Design the rod that joins the knob and filter of a coffee press. Heights are with the plunger down, from the table. The knob's bearing face is at 207.7 mm and has an M4 x 0.7 thread 8.2 mm deep. At 45.25 mm is the top of a sleeve, 7 mm high and tapped M4 right through. Below it the rod must also pass 2.25 mm of filter plates and hold an M4 nut that clamps them. The rod slides 148 mm through a guide 14 mm long with a 5.3 mm bore, and carries a push of 100 N, also when fully raised. It stands in hot coffee. The yearly number is 20,000.

Bright stainless 304 bar of 5 mm gives 0.3 mm of play in the guide and needs turning only at its ends. Raised by 148 mm with the knob free to sway, it buckles at π² x 193,000 x 30.7/(4 x 148²) = about 667 N, well over the 100 N push.

The full diameter is 162.45 mm long, so its two square shoulders set the distance between knob and sleeve. The push passes through these shoulders instead of the threads.

The M4 ends are 7 mm long at the top, short enough not to bottom in the knob, and 15 mm at the foot. After the sleeve and plates, 5.75 mm is left for the nut.

Next to each shoulder the thread is relieved to 3 mm over a 2 mm length. Without this the thread's run-out would keep the mating faces off the shoulders. Both tips have a 0.5 mm chamfer to start the threads.

The part in CadQuery (millimetres):

```python
"""Rod, upright; z = 0 is its lower shoulder, 45.25 mm above the table."""

import cadquery as cq

RIM_Z = 208
WALL = 0.5  # shell and liner
TOP_Z = RIM_Z + WALL
FLOOR_Z = 10
LID_Z = TOP_Z - 0.8
THREAD = 4
ROD_D, TOP_THREAD, LOW_THREAD, ROD_POINT = 5, 7, 15, 0.5
RELIEF_D, RELIEF_W = 3, 2  # so that knob and holder seat on the rod's shoulders
MESH_Z = FLOOR_Z + 27  # room for the grounds
MESH_T = 0.25
HOLDER_H = 7
PLATE_T = 1
PLATE_Z = MESH_Z + MESH_T
HOLDER_Z = PLATE_Z + PLATE_T
SHOULDER_Z = HOLDER_Z + HOLDER_H
ROD_L = LID_Z - SHOULDER_Z

rod = cq.Workplane("XY").circle(ROD_D / 2).extrude(ROD_L)
for end, length in (("<Z", LOW_THREAD), (">Z", TOP_THREAD)):
    rod = (
        rod.faces(end).workplane().circle(RELIEF_D / 2).extrude(RELIEF_W)
        .faces(end).workplane().circle(THREAD / 2).extrude(length - RELIEF_W)
    )
rod = rod.faces("<Z or >Z").edges().chamfer(ROD_POINT)

result = rod
```
